- Datum: centre of a camera drone's body in the arm plane; X nose, Y port, Z up.
- The part closes the body above the arms, frames its hatch and carries the satellite antenna. Moderate rain; 500 a year.
- Lower half: meets at z 0, x −240 to 223, 242 wide, with a tongue 3 high lying 1.1 to 2.1 inside the skin.
- Arm roots: 37.4 mm tubes on the 45° diagonals, collars from radius 206.
- Hatch: 2.2 wall; its seam passes x −66, z 50, falls 1° to the nose and rises aft on a 100 mm arc. A soft hollow cord, 4 × 3, seals it.
- Hatch pegs: 8 mm, at (176, ±22), down to z 46.5.
- Hatch catches at x 30, z 69, both flanks: a 3 mm cross pin, 12.5 inside the skin, swings 90° and reaches 21 mm. It must draw the hatch down.
- Antenna board: 60 mm, underside at (−188, 0, 92), with a 10 × 5 plug socket below; M3 screws on radius 24 at 60°, 180°, 300°. Its cap has a 61.9 bore behind a 1.3 lead-in and seals on a 59 × 1.5 O-ring.

Rain and a lift-off hatch settle most of this shape. It is moulded in glass-filled nylon with a 2.2 mm wall, so rim, catch ledges and antenna seat come in one piece.

Inside the seam a rim stands 6.5 mm high, 2.1 mm in from the hatch's inner face. The 3 mm cord is squeezed into that gap. A flange inside the rim stiffens the nose, and its two 8.6 mm holes take the hatch's pegs so that the hatch cannot slide.

Each catch pin rides up an 18° ramp moulded inside the rim, passes a crest and drops into a 0.3 mm notch. The cord's push then keeps it there.

On the turret a 59.6 mm spigot, 3 mm high, seats the antenna board. The O-ring lies on a ledge 1.1 mm high round it, which lifts the ring past the lead-in at the cap's mouth. A 16 × 10 mm port passes the board's plug.

CAD program (CadQuery, mm):

```python
"""Upper shell."""

import math
import cadquery as cq

ARMS = {"front right": -45, "front left": 45, "rear left": 135, "rear right": -135}
GLUE = 0.1  # bond line
TAIL_X, NOSE_X = -240, 223
HULL = [  # x, half width, keel, crown
    (-210, 68, -66, 60),
    (-160, 101, -84, 81),
    (-90, 118, -87, 90),
    (-20, 121, -87, 103),
    (50, 117, -87, 119),
    (110, 108, -86, 117),
    (165, 89, -78, 85),
    (205, 56, -56, 42),
]
FULL_ABOVE, FULL_BELOW = 2.1, 2.85  # of the sections; 2 is an ellipse
FRAMES = (2, 6, 12, 20, 30, 42, 55, 70, 85, 100, 113, 126, 138, 150, 160, 168, 174, 178)  # degrees from tail to nose
WALL = 2.2
STUB_D, STUB_END, STUB_BLEND = 42, 206, 12
LAP_H = 3
LAP_OUT = 1.1
LAP_CLEAR_R = 56
SEAM_X, SEAM_Z, SEAM_FALL, SEAM_R = -66, 50, 1, 100  # the hatch's seam: straight to the nose, an arc to the tail
RIM_H, RIM_GAP = 6.5, 2.1  # raised rim under the hatch, and the gasket's room
BROW_X, BROW_OPENING, BROW_RUN_X, BROW_RUN_R = 40, (130, 84), 22, 106  # a flange inside the rim stiffens the nose
PEG_X = 176
PEG_Y = 22
PEG_HOLE = 8.6
TURRET_X, TURRET_D, TURRET_Z, TURRET_BLEND, TURRET_DRAFT = -188, 68, 89, 5, 2
TURRET_CORNER, TURRET_CORNER_R = (-28, 18), 8  # its back is square
CAP_WALL = 2
CAP_SPIGOT_D = 59.6
CAP_SPIGOT_H = 3
CAP_SCREW_R = 24
CAP_SEAT_D = 5.8
CAP_LEDGE_D, CAP_LEDGE_H = 61.4, 1.1  # the ring lies on this ledge, so that it seals past the lead-in
TURRET_PORT = (16, 10)  # the satellite board's plug passes here
CATCH_X, CATCH_Z = 30, 69
DIMPLE_H = 2
BOLT_D, BOLT_L, BOLT_Z = 3, 24, -10.5  # this cross bolt rides up a keeper inside the rim and draws the hatch onto its gasket
KEEPER_RAMP, KEEPER_CREST, KEEPER_NOTCH = 18, 2.5, 0.3  # past the ramp's crest, the gasket lifts the bolt into a notch
BOARD_HOLE = 3.2


def sin(degrees):
    return math.sin(math.radians(degrees))


def cos(degrees):
    return math.cos(math.radians(degrees))


def tan(degrees):
    return math.tan(math.radians(degrees))


def polar(radius, degrees):
    return radius * cos(degrees), radius * sin(degrees)


def hull_lines(inset):
    """Frames (x, half width, keel, crown) on a fair curve through HULL, that far inside the skin."""
    middle, half = (NOSE_X + TAIL_X) / 2, (NOSE_X - TAIL_X) / 2
    stations = [0, *(math.acos((middle - row[0]) / half) for row in HULL), math.pi]
    points = [cq.Vector(0, 0, 0), *(cq.Vector(*row[1:]) for row in HULL), cq.Vector(0, 0, 0)]
    fair = cq.Edge.makeSpline(points, parameters=stations)
    frames = []
    for angle in FRAMES:
        width, keel, crown = fair.positionAt(math.radians(angle), mode="parameter").toTuple()
        less = inset * sin(angle)
        frames.append((middle - (half - inset) * cos(angle), width - less, keel + less, crown - less))
    return frames


def hull_frame(x, width, keel, crown):
    points = []
    for angle in range(-90, 270, 18):
        full, height = (FULL_ABOVE, crown) if sin(angle) > 0 else (FULL_BELOW, -keel)
        y, z = polar((abs(cos(angle)) ** full + abs(sin(angle)) ** full) ** (-1 / full), angle)
        points.append(cq.Vector(x, width * y, height * z))
    edge = cq.Edge.makeSpline(points, periodic=True, parameters=list(range(len(points) + 1)))
    return cq.Wire.assembleEdges([edge])


def hull(inset):
    return cq.Workplane(obj=cq.Solid.makeLoft([hull_frame(*frame) for frame in hull_lines(inset)]))


def stub_plane(heading, radius):
    return cq.Plane((*polar(radius, heading), 0), (0, 0, -1), (*polar(1, heading), 0))


def turret_outline(inset, z):
    """Round to the nose, square to the tail."""
    (x, y), big, small = TURRET_CORNER, TURRET_D / 2 - inset, TURRET_CORNER_R - inset
    lean = math.degrees(math.atan2(y, x) - math.acos((big - small) / math.hypot(x, y)))
    flank_x, flank_y = x + small * cos(lean), y + small * sin(lean)
    bend_x, bend_y = x + small * cos(90 + lean / 2), y + small * sin(90 + lean / 2)
    return (
        cq.Workplane("XY", origin=(TURRET_X, 0, z))
        .moveTo(big, 0)
        .threePointArc(polar(big, lean / 2), polar(big, lean))
        .lineTo(flank_x, flank_y)
        .threePointArc((bend_x, bend_y), (x - small, y))
        .lineTo(x - small, -y)
        .threePointArc((bend_x, -bend_y), (flank_x, -flank_y))
        .lineTo(*polar(big, -lean))
        .threePointArc(polar(big, -lean / 2), (big, 0))
        .close()
        .val()
    )


def at_turret_foot(edge):
    middle = edge.positionAt(0.5)
    return (
        math.hypot(middle.x - TURRET_X, middle.y) < 0.7 * TURRET_D
        and edge.Length() < math.pi * TURRET_D
        and middle.z > STUB_D / 2
    )


def skin(inset):
    """The upper half of the hull with its four stubs and the turret blended in.
    Inside the skin, it runs on past the arm plane and the stubs' ends."""
    body = hull(inset)
    for heading in ARMS.values():
        stub = cq.Workplane(stub_plane(heading, STUB_END + inset)).circle(STUB_D / 2 - inset).extrude(-STUB_END / 2)
        body = body.union(stub)
    upper = cq.Workplane("XY", origin=(0, 0, -inset / 2)).rect(4 * STUB_END, 4 * STUB_END).extrude(STUB_END)
    body = body.intersect(upper).faces("%CYLINDER").edges("%BSPLINE").fillet(STUB_BLEND + inset)

    top = TURRET_Z - inset
    turret = cq.Solid.makeLoft(
        [turret_outline(inset - TURRET_D * tan(TURRET_DRAFT), top - TURRET_D), turret_outline(inset, top)], True
    )
    return body.union(cq.Workplane(obj=turret)).edges("%BSPLINE").filter(at_turret_foot).fillet(TURRET_BLEND + inset)


def over_seam(rise):
    """All that lies more than rise above the hatch's seam."""
    centre = cq.Vector(SEAM_X, SEAM_Z) + cq.Vector(*polar(SEAM_R, 90 - SEAM_FALL))
    start, middle, end = (
        centre + cq.Vector(*polar(SEAM_R - rise, angle)) for angle in (270 - SEAM_FALL, 230 - SEAM_FALL / 2, 190)
    )
    nose = start + cq.Vector(*polar(2 * NOSE_X, -SEAM_FALL))
    return (
        cq.Workplane("XZ")
        .moveTo(start.x, start.y)
        .threePointArc((middle.x, middle.y), (end.x, end.y))
        .lineTo(end.x, NOSE_X)
        .lineTo(nose.x, NOSE_X)
        .lineTo(nose.x, nose.y)
        .close()
        .extrude(NOSE_X, both=True)
    )


def lap_outline(inset):
    """The hull's outline in the arm plane."""
    side = [(x, width) for x, width, _, _ in hull_lines(inset)]
    return cq.Workplane("XY").spline([*side, *[(x, -y) for x, y in reversed(side)]], periodic=True, makeWire=True)


def lap_band(outer, inner, height):
    """The strip between two insets of that outline, broken at the stubs."""
    band = lap_outline(outer).extrude(height).cut(lap_outline(inner).extrude(height))
    for heading in ARMS.values():
        gap = cq.Workplane("XY").rect(2 * STUB_END, 2 * LAP_CLEAR_R - 2 * (inner - WALL)).extrude(height)
        band = band.cut(gap.rotate((0, 0, 0), (0, 0, 1), heading))
    return band


RIM_OUT = WALL + RIM_GAP
RIM_IN = RIM_OUT + WALL
CAP_SCREWS = [(TURRET_X + x, y) for x, y in (polar(CAP_SCREW_R, angle) for angle in (60, 180, 300))]
PEGS = [(PEG_X, PEG_Y), (PEG_X, -PEG_Y)]
RIM_PLANE = cq.Plane(
    cq.Location((SEAM_X, 0, SEAM_Z), (0, 1, 0), SEAM_FALL) * cq.Location((-SEAM_X, 0, RIM_H - WALL))
)


def catch_place(side):
    """On the floor of its dimple: Z points out of the hatch, X down its flank."""
    body = hull(0)
    line = cq.Edge.makeLine(cq.Vector(CATCH_X, 0, CATCH_Z), cq.Vector(CATCH_X, side * NOSE_X, CATCH_Z))
    spot = max(line.intersect(body.val()).Vertices(), key=lambda v: side * v.Y).Center()
    out = body.faces("%BSPLINE").val().normalAt(spot)
    return cq.Plane(spot - out * DIMPLE_H, out.cross(out.cross(cq.Vector(0, 0, 1))), out)


def keeper(side):
    """The ledge that a catch's bolt swings along, from the tail: ramp, crest, notch."""
    crest, run = BOLT_Z + BOLT_D / 2, BOLT_L + BOLT_D
    track = [(KEEPER_CREST + run, 0), (KEEPER_CREST + run, crest + run * tan(KEEPER_RAMP)), (KEEPER_CREST, crest),
             (BOLT_D / 2, crest + KEEPER_NOTCH), (-BOLT_D, crest + KEEPER_NOTCH), (crest - BOLT_D, 0)]
    place = catch_place(side)
    return (
        cq.Workplane(cq.Plane(place.origin, place.yDir, place.xDir))
        .polyline([(side * y, z) for y, z in track])
        .close()
        .extrude(BOLT_L)
        .intersect(cq.Workplane(RIM_PLANE).rect(2 * NOSE_X, 2 * NOSE_X).extrude(NOSE_X))
    )


brow = (
    cq.Workplane(RIM_PLANE)
    .moveTo(BROW_X + NOSE_X / 2, 0)
    .rect(NOSE_X, 2 * NOSE_X)
    .extrude(2 * WALL)
    .cut(cq.Workplane(RIM_PLANE).moveTo(BROW_X, 0).ellipse(*BROW_OPENING).extrude(2 * WALL))
    .cut(cq.Workplane(RIM_PLANE).moveTo(BROW_RUN_X, 0).circle(BROW_RUN_R).extrude(2 * WALL))
    .cut(
        cq.Workplane("XY", origin=(0, 0, SEAM_Z))
        .pushPoints(PEGS)
        .circle(PEG_HOLE / 2)
        .extrude(2 * RIM_H, both=True)
    )
    .union(keeper(1))
    .union(keeper(-1))
)

shell = (
    skin(0)
    .cut(over_seam(0).cut(hull(RIM_OUT)))  # the hatch lies here
    .cut(over_seam(RIM_H))
    .cut(skin(WALL).cut(over_seam(-WALL)))
    .cut(hull(RIM_IN).cut(brow))
    .cut(lap_band(LAP_OUT - GLUE, 2 * WALL, LAP_H + 2 * GLUE))
)

# seat of the satellite board
turret_top = cq.Workplane("XY", origin=(TURRET_X, 0, TURRET_Z))
shell = shell.union(
    turret_top.circle(CAP_SPIGOT_D / 2).circle(CAP_SPIGOT_D / 2 - CAP_WALL).extrude(CAP_SPIGOT_H)
).union(
    cq.Workplane("XY", origin=(0, 0, TURRET_Z)).pushPoints(CAP_SCREWS).circle(CAP_SEAT_D / 2).extrude(CAP_SPIGOT_H)
)

# ledge under the cap's O-ring
shell = shell.union(
    cq.Workplane("XY", origin=(TURRET_X, 0, TURRET_Z))
    .circle(CAP_LEDGE_D / 2)
    .circle(CAP_SPIGOT_D / 2)
    .extrude(CAP_LEDGE_H)
)

shell = shell.cut(
    cq.Workplane("XY", origin=(0, 0, TURRET_Z + CAP_SPIGOT_H))
    .pushPoints(CAP_SCREWS)
    .circle(BOARD_HOLE / 2)
    .extrude(-CAP_SPIGOT_H - 2 * WALL)
).cut(
    cq.Workplane("XY", origin=(TURRET_X, 0, TURRET_Z + CAP_SPIGOT_H))
    .rect(TURRET_PORT[1], TURRET_PORT[0])
    .extrude(-CAP_SPIGOT_H - 2 * WALL)
    .edges("|Z")
    .fillet(2)
)

result = shell
```
